Background: the turning ring of a tracker drive is both gear and outer bearing ring. Heights are from the ball plane, angles from one array bolt.

- Balls: thirty of 20 mm on a 222 mm circle, four-point contact at 45 degrees; 29 kN on the worst contact.
- Inner ring: 220.9 mm across.
- Worm: single start, right-handed, axis 178 mm out at height 0, axial pitch 15.77 mm, pressure angle 20 degrees. Ratio 61.
- Torque: 38.7 kN m in a storm. The whole drive may have 0.2 degrees of free play.
- Top plate: sits at height 28, with a 293.1 mm recess reaching 5.8 mm down. Held by 16 M16 on 270 mm, and two M8 on that circle at 11.25 and 191.25 degrees.
- Ring seal under the plate: foot 234 mm across, 3 mm thick.
- Grease nipple R 1/8 on 270 mm at 33.75 degrees, feeding the balls.
- Housing: 311 mm bore, floor at -22, with an 8 mm chamfer in the corner between them that the teeth must clear.
- 5,000 a year.

The M16 threads decide the section. They sit between raceway and teeth, with 5.9 mm of metal inside and 4.3 mm outside, where the tooth roots lie at 147.3 mm radius.

The 61 teeth are module 5 at a 5 degree helix, with short tips at 153.8 mm. They are straight helical teeth, so the wheel can be lowered into mesh along its axis. Thinning them by 0.25 mm gives 0.09 degrees of play and leaves the rest of the allowance to the bearings.

I use a rolled ring of 42CrMo4, turned, drilled and hobbed. The raceway is then induction hardened about 3.5 mm deep and ground. The neck that centres the plate is 293 mm across, just inside the tooth roots, so the hob runs out freely.

A 4 mm grease way leaves the raceway at 8 degrees and meets the well under the nipple. A rebate 2.5 mm deep clamps the seal.

The model, in CadQuery:

```python
"""Worm wheel."""

import math
import cadquery as cq

THREADS = {5: (0.8, 4.2), 6: (1, 5), 8: (1.25, 6.8), 10: (1.5, 8.5), 14: (2, 12), 16: (2, 14)}  # ISO 261: pitch, tap drill
EDGE = 1
BOLT, BOLTS, BOLT_DEPTH = 16, 16, 32
OUTPUT_PCD = 270
BOLT_STEP = 360 / BOLTS
RACE_D, RING_GAP = 222, 1
OUTER_R = (RACE_D + RING_GAP) / 2
WHEEL_LOW, WHEEL_HIGH = -20, 28
NECK_R, NECK_H, TOOTH_CHAMFER = 146.5, 6, 7
BALL_D = 20
ARCH_R = 10.4
BALL_PLAY = 0.02
ARCH_SHIFT = (ARCH_R - BALL_D / 2 - BALL_PLAY) / math.sqrt(2)
KEEPER = 8
KEEPER_DEPTH = 22
MODULE, TEETH, PRESSURE, BACKLASH = 5, 61, 20, 0.25
HELIX = math.radians(5)
SHIFT = 0.1
ADDENDUM = 0.7
TIP_PLAY = 1.25
PITCH = math.pi * MODULE / math.cos(HELIX)
PITCH_R = TEETH * PITCH / math.tau
TIP_R, ROOT_R = PITCH_R + ADDENDUM, PITCH_R - (1.25 - SHIFT) * MODULE
TOOTH_W = PITCH / 2 + 2 * SHIFT * MODULE * math.tan(math.radians(PRESSURE))
NIPPLE_D = 9.728
NIPPLE_DRILL = 8.8
NIPPLE_DEPTH = 10
POCKET_ANGLE = 1.5 * BOLT_STEP
WAY_D, WAY_SLOPE, WELL_DEPTH = 4, 8, 29  # the way leaves the raceway nearly square, on a line that clears the ring's far side
REBATE_R, REBATE_H = 117, 2.5
WAY_L = (OUTPUT_PCD - RACE_D - BALL_D) / 2 / math.cos(math.radians(WAY_SLOPE))
TOP = cq.Workplane("XY", origin=(0, 0, WHEEL_HIGH))


def tapped(part, d, depth, count, start=0, spare=3):
    """Blind threads on the output circle, drilled some pitches deeper."""
    pitch, drill = THREADS[d]
    for diameter, deep in ((d, depth), (drill, depth + spare * pitch)):
        part = part.copyWorkplane(TOP).polarArray(OUTPUT_PCD / 2, start, 360, count).hole(diameter, deep)
    return part


def raceway():
    """Two pointed arches that touch the ball at 45 degrees."""
    r = RACE_D / 2
    apex = math.sqrt(ARCH_R**2 - ARCH_SHIFT**2) - ARCH_SHIFT
    touch = (BALL_D / 2 + BALL_PLAY) / math.sqrt(2)
    return (
        cq.Workplane("XZ")
        .moveTo(r - apex, 0)
        .threePointArc((r - touch, touch), (r, apex))
        .threePointArc((r + touch, touch), (r + apex, 0))
        .threePointArc((r + touch, -touch), (r, -apex))
        .threePointArc((r - touch, -touch), (r - apex, 0))
        .close()
        .revolve(360, (0, 0, 0), (0, 1, 0))
    )


def half_tooth(r):
    """Half the angle that a tooth of the wheel takes at this radius, without backlash."""
    pressure = math.atan(math.tan(math.radians(PRESSURE)) / math.cos(HELIX))
    roll = math.acos(PITCH_R * math.cos(pressure) / r)
    return TOOTH_W / 2 / PITCH_R + math.tan(pressure) - pressure - math.tan(roll) + roll


def on_circle(r, angle):
    return r * math.cos(angle), r * math.sin(angle)


FLANK_RADII = [ROOT_R + (TIP_R + TIP_PLAY - ROOT_R) * k / 6 for k in range(7)]


def tooth_gap():
    flank = [on_circle(r, (PITCH + BACKLASH) / 2 / PITCH_R - half_tooth(r)) for r in FLANK_RADII]
    other = [(x, -y) for x, y in flank]
    section = (
        cq.Workplane("XY")
        .moveTo(*flank[0])
        .spline(flank[1:], includeCurrent=True)
        .lineTo(*other[-1])
        .spline(other[-2::-1], includeCurrent=True)
        .threePointArc((ROOT_R, 0), flank[0])
        .close()
        .val()
    )
    return cq.Solid.makeLoft([
        section.moved(cq.Location((0, 0, z), (0, 0, 1), math.degrees(z * math.tan(HELIX) / PITCH_R)))
        for z in (WHEEL_LOW - 1, 0, WHEEL_HIGH + 1)
    ])


WHEEL_BORE = [(OUTER_R, WHEEL_LOW), (OUTER_R, WHEEL_HIGH - REBATE_H), (REBATE_R, WHEEL_HIGH - REBATE_H), (REBATE_R, WHEEL_HIGH)]
WHEEL_OUTSIDE = [(NECK_R - EDGE / 2, WHEEL_HIGH), (NECK_R, WHEEL_HIGH - EDGE / 2), (NECK_R, WHEEL_HIGH - NECK_H), (TIP_R, WHEEL_HIGH - NECK_H),
                 (TIP_R, WHEEL_LOW + TOOTH_CHAMFER), (TIP_R - TOOTH_CHAMFER, WHEEL_LOW)]

wheel = (
    cq.Workplane("XZ")
    .polyline(WHEEL_BORE + WHEEL_OUTSIDE)
    .close()
    .revolve(360, (0, 0, 0), (0, 1, 0))
    .cut(raceway())
)
wheel = tapped(wheel, BOLT, BOLT_DEPTH, BOLTS)
wheel = tapped(wheel, KEEPER, KEEPER_DEPTH, 2, BOLT_STEP / 2)
wheel = (
    wheel.copyWorkplane(TOP)
    .pushPoints([on_circle(OUTPUT_PCD / 2, math.radians(POCKET_ANGLE))])
    .cboreHole(NIPPLE_DRILL, NIPPLE_D, NIPPLE_DEPTH, WELL_DEPTH)
)

slope = math.radians(WAY_SLOPE)
way = (
    cq.Workplane(cq.Plane(((RACE_D + BALL_D) / 2, 0, 0), (0, 1, 0), (math.cos(slope), 0, math.sin(slope))))
    .circle(WAY_D / 2)
    .extrude(WAY_L, both=True)
    .rotate((0, 0, 0), (0, 0, 1), POCKET_ANGLE)
)
wheel = wheel.cut(way)

gap = tooth_gap()
gaps = cq.Workplane("XY").polarArray(0, 0, 360, TEETH).eachpoint(lambda loc: gap.moved(loc))
result = wheel.cut(gaps)
```
